- Arm that carries the driving roller of a six-slot Geneva mechanism; it turns at 10 rpm for one turn every three minutes.
- Datum: motor shaft axis, and the shaft's shoulder, z = 0, on which the arm sits.
- Shaft: 12 mm. Its 4 mm wide key rises to 7.5 mm from the axis and starts at z = 1.
- Roller: 12 mm cam follower with a 4 mm stud, 50 mm from the axis, on the upper side. A thin nut holds it below.
- A locking disc sits on top, on the same shaft and key. Its cutaway must face the roller, so the key points toward the roller.
- Peak torque: 8 N m, set by a slipping clutch.
- Room: the Geneva wheel passes at z = 9. Screw heads on it limit the arm's reach to 62 mm from the axis.
- Some acid fume; 120 a year.

In the middle of a step the roller sees 8 N m / 50 mm = 160 N. That loads the arm lightly, about 8 MPa across the bore, so the key decides the thickness.

Under the wheel there is room for 8 mm, with 1 mm to spare. The key then bears over 7 mm of length and 1.5 mm of height. At 6.75 mm from the axis it carries 1,185 N, or 113 MPa. 304 takes that and resists the fume, so no plating is needed.

The outline is laser-cut from 8 mm plate. It tapers from about 29 mm at the shaft to about 17 mm at the rounded tip, which ends 58 mm from the axis. Laser edges are not good enough for fits, so the 12 mm bore and the 4 mm stud hole are drilled and reamed at their 50 mm distance. The keyway is broached.

CAD program (OpenSCAD, mm):

```openscad
// Index crank.

$fn = 96;

CRANK_R = 50;
CRANK_T = 8;
DRIVE_D = 12;
DRIVE_KEY = [4, 1.8];

STUD_D = 4;
HUB_END = -16;
HUB_HALF = 16;     // half width at the hub end, before rounding
HUB_ROUND = 12;
TIP_END = CRANK_R + 8;
TIP_HALF = 8;      // half width at the tip, before rounding
TIP_ROUND = 6;

// Each flank leans towards the centre line by this angle.
taper = atan((HUB_HALF - TIP_HALF) / (TIP_END - HUB_END));

// Centres of the corner arcs, tangent to the end and the flank.
hub_x = HUB_END + HUB_ROUND;
hub_y = HUB_HALF - HUB_ROUND * tan(taper) - HUB_ROUND / cos(taper);
tip_x = TIP_END - TIP_ROUND;
tip_y = TIP_HALF + TIP_ROUND * tan(taper) - TIP_ROUND / cos(taper);

function arc(x, y, r, from, to, steps = 24) =
    [for (i = [0 : steps])
        let (a = from + (to - from) * i / steps)
        [x + r * cos(a), y + r * sin(a)]];

module outline() {
    polygon(concat(
        arc(hub_x, -hub_y, HUB_ROUND, 180, 270 + taper),
        arc(tip_x, -tip_y, TIP_ROUND, 270 + taper, 360),
        arc(tip_x, tip_y, TIP_ROUND, 0, 90 - taper),
        arc(hub_x, hub_y, HUB_ROUND, 90 - taper, 180)
    ));
}

// Bore with a DIN 6885 keyway.
module keyed_bore(d, width, depth) {
    circle(d = d);
    translate([0, -width / 2])
        square([d / 2 + depth, width]);
}

linear_extrude(CRANK_T)
    difference() {
        outline();
        keyed_bore(DRIVE_D, DRIVE_KEY[0], DRIVE_KEY[1]);
        translate([CRANK_R, 0])
            circle(d = STUD_D);  // reamed H7 for the roller's stud
    }
```
